- One of two runners on which a 142 kg drone lands. Datum: the runner's middle; y forward and back, mm.
- Two legs of 20 mm round steel tube are welded on at y = ±437. They come down from the inboard side at 37° to the ground.
- Standing load: 350 N at each leg. A landing at 0.5 m/s: about 1.3 kN at each.
- Ground: flat, grass or hard. The drone may still drift forward or back as it touches down.
- No water may collect in it.
- Sixty a year, for outdoor use.

A leg of 20 mm tube joins most simply to a runner of the same diameter, with one round notch and one weld. So the skid is a 20 × 1.5 mm tube in S355, which bends and welds without fuss, powder-coated afterwards and shut at both ends with bought plugs.

Drifting over grass, a square end would dig in. Both tips therefore turn up at 45° on a bend of 60 mm, three diameters, and their ends stand about 90 mm off the ground. The skid is the same both ways round.

Between the bends it is straight for 1,130 mm. The contact then reaches 128 mm beyond each leg, and on flat ground the load passes straight down under the welds.

That is also its limit. On a single ridge at mid-length the standing load alone can give up to 350 × 437 / 375 = 408 MPa, more than the steel's 355. A thicker wall would cure it at the cost of mass, and the ground is specified as flat, so I accept it.

The model, in build123d:

```python
"""Skid."""

import math
from build123d import *

GEAR_D, GEAR_BEND = 20, 60
GEAR_WALL = 1.5
SKID_HALF = 590
SKID_TIP = 125
SKID_RISE = 45


def polar(radius, angle):
    return radius * math.cos(math.radians(angle)), radius * math.sin(math.radians(angle))


def bent(corners, radius, outside, wall=None):
    """Tube or rod bent round the corners of a line."""
    with BuildPart() as part:
        with BuildLine():
            path = FilletPolyline(*corners, radius=radius)
        with BuildSketch(Plane(corners[0], z_dir=Vector(corners[1]) - Vector(corners[0]))):
            Circle(outside / 2)
            if wall:
                Circle(outside / 2 - wall, mode=Mode.SUBTRACT)
        sweep(path=path)
    return part.part


dy, dz = polar(SKID_TIP, SKID_RISE)

result = bent([(0, -SKID_HALF - dy, dz), (0, -SKID_HALF, 0), (0, SKID_HALF, 0), (0, SKID_HALF + dy, dz)], GEAR_BEND, GEAR_D, GEAR_WALL)
```
